Two of these halves close round a spinning rotor to make one fixed vane row of a turbomolecular pump; with two such rows in each of 400 pumps, 1,600 are needed a year. Each half slides in sideways between two blade rows, into a slot 10 mm high over a drum of 62 mm radius, and keeps 1 mm from everything that turns. A spacer ring supports it 1 mm above the slot's floor, from radius 109 mm outward; the next spacer, made to suit the rim's thickness, clamps it from above and surrounds it at radius 111.4 mm. The blades above turn clockwise seen from the inlet, reach from radius 66 to 108 mm and lean with their upper edges leading, at 33° to the horizontal at the root and 24° at the tip, so these vanes must lean the other way and let molecules pass down more readily than up.

Each half is milled from 6061-T6 plate, from both sides, and that process sets the vanes. A cutter must pass between them, so they may not overlap seen from above.

A full ring has 22 vanes, 11 in each half, at a pitch of 16.4°. Each vane twists 11.5° over its height and is 2° thick, so it covers 13.5° and leaves 2.9°, or 3.3 mm at the root. With 24 vanes the gap would shrink to 1.7 mm.

The height is 8 mm, which leaves 1 mm above and below in the slot. The twist gives a slope of 31° at radius 66 mm and 20° at 108 mm, opposed to the rotor blades.

Rims tie the vanes at both ends. The inner one starts at radius 63 mm, 1 mm off the drum; the outer one ends at 111.3 mm and is the part that the spacers clamp. The cut faces stand back 0.15 mm, so two halves never hold each other apart.

CAD program (build123d, mm):

```python
"""Middle stator."""

from math import cos, radians, sin
from build123d import *

tip_r = 108
middle_vanes = (8, 66, 22, 11.5, 2)
inner_rim = 3
stator_r = 111.3
split_gap = 0.3


def polar(r, angle, z=0):
    return (r * cos(radians(angle)), r * sin(radians(angle)), z)


def turned(section):
    with BuildPart() as body:
        with BuildSketch(Plane.XZ):
            with BuildLine():
                Polyline(section, close=True)
            make_face()
        revolve(axis=Axis.Z)
    return body.part


def ring(inner, outer, height, z=0):
    return turned([(inner, z), (outer, z), (outer, z + height), (inner, z + height)])


row = middle_vanes

height, root, count, twist, land = row
trail = -(twist + land) / 2
with BuildSketch() as foot:
    Polygon([polar(r, a)[:2] for r, a in ((root - 1, trail), (tip_r + 1, trail), (tip_r + 1, trail + land), (root - 1, trail + land))],
            align=None)
vane = Solid.extrude_linear_with_rotation(foot.face(), (0, 0, 0), (0, 0, height), twist)
with BuildPart() as half:
    add(ring(root - inner_rim, root, height))
    add(ring(tip_r, stator_r, height))
    split(bisect_by=Plane.ZX.offset(split_gap / 2))
    with PolarLocations(0, count // 2, 180 / count, 180):
        add(vane)

result = half.part
```
